An 80 W LED lamp on an underwater vehicle needs a clear front that keeps out the sea at 300 m, or 3.0 MPa. The lamp's body has a bore of 140 mm, 22 mm deep, ending on a flat shoulder with a 104 mm opening; the bore's wall is smooth and can take a seal. In front, a metal ring with a 124 mm opening is screwed on the body and keeps the window from falling out in air. Light must pass through the full 104 mm. The window is taken out when the LED unit is changed. The lamp's cable connector is screwed into the body behind the window, and lets air in or out there when it is loosened. Eight are used each year.

Cast acrylic is clear, tough against knocks and easily turned and polished, so a flat disc needs no mould. Glass would chip at the groove.

The disc fills the 22 mm depth of the bore, flush with the body's rim. Supported on the 104 mm opening, it bends at about 1.24 × 3.0 × (52/22)² = 21 MPa. That is roughly a third of acrylic's short-term strength, so a pressure test has to confirm it.

Outside pressure pushes the disc onto the shoulder, which bears on a 17 mm wide ring. The seal sits on the rim, not under the load: a groove 2.3 mm deep to the bore squeezes a 3 mm O-ring by about 23%. It lies nearer the inner face and leaves 11 mm of acrylic in front of it. The rim has 0.1 mm clearance all round, and both edges are broken so that they don't cut the ring or chip. Flush and sealed, the disc has no edge to grip and shuts in the air behind it. So the connector is loosened before the metal ring comes off, a suction cup draws the disc out, and the connector is tightened again only when the disc is back on its shoulder.

The model, in build123d:

```python
"""Lamp window. Its inner face, which lies on the shoulder, is at z = 0; its sea side is at z = -22."""

import math
from build123d import *

LAMP_WINDOW_D = 140
LAMP_SEAT = 22


def outline(*corners):
    """A face through corners (u, v). A third number breaks that corner: + a radius, - a chamfer."""
    points, runs = [Vector(*c[:2]) for c in corners], []
    for k, corner in enumerate(corners):
        here, size = points[k], corner[2] if len(corner) > 2 else 0
        back, on = (points[k - 1] - here).normalized(), (points[(k + 1) % len(points)] - here).normalized()
        half = math.radians(back.get_angle(on)) / 2
        reach = size / math.tan(half) if size > 0 else -size
        crown = here + (back + on).normalized() * (size / math.sin(half) - size) if size > 0 else None
        runs.append((here + back * reach, crown, here + on * reach))
    edges = []
    for (start, crown, end), following in zip(runs, runs[1:] + runs[:1]):
        if (end - start).length > 1e-6:
            edges.append(Edge.make_three_point_arc(start, crown, end) if crown else Edge.make_line(start, end))
        if (following[0] - end).length > 1e-6:
            edges.append(Edge.make_line(end, following[0]))
    face = Face(Wire(edges))
    return face if face.normal_at().Z > 0 else -face


def half_section(*corners):
    """The (radius, z) section of a turned piece."""
    return Plane.XZ * outline(*corners)


def groove(root, crest, z, width):
    return [(crest, z), (root, z), (root, z + width), (crest, z + width)]


diameter = LAMP_WINDOW_D
length = LAMP_SEAT

rim = diameter / 2 - 0.1
with BuildPart() as glass:
    revolve(half_section((0, -length), (rim, -length, -0.5), *groove(diameter / 2 - 2.3, rim, -11, 4.15), (rim, 0, -1), (0, 0)), Axis.Z)

result = glass.part
```
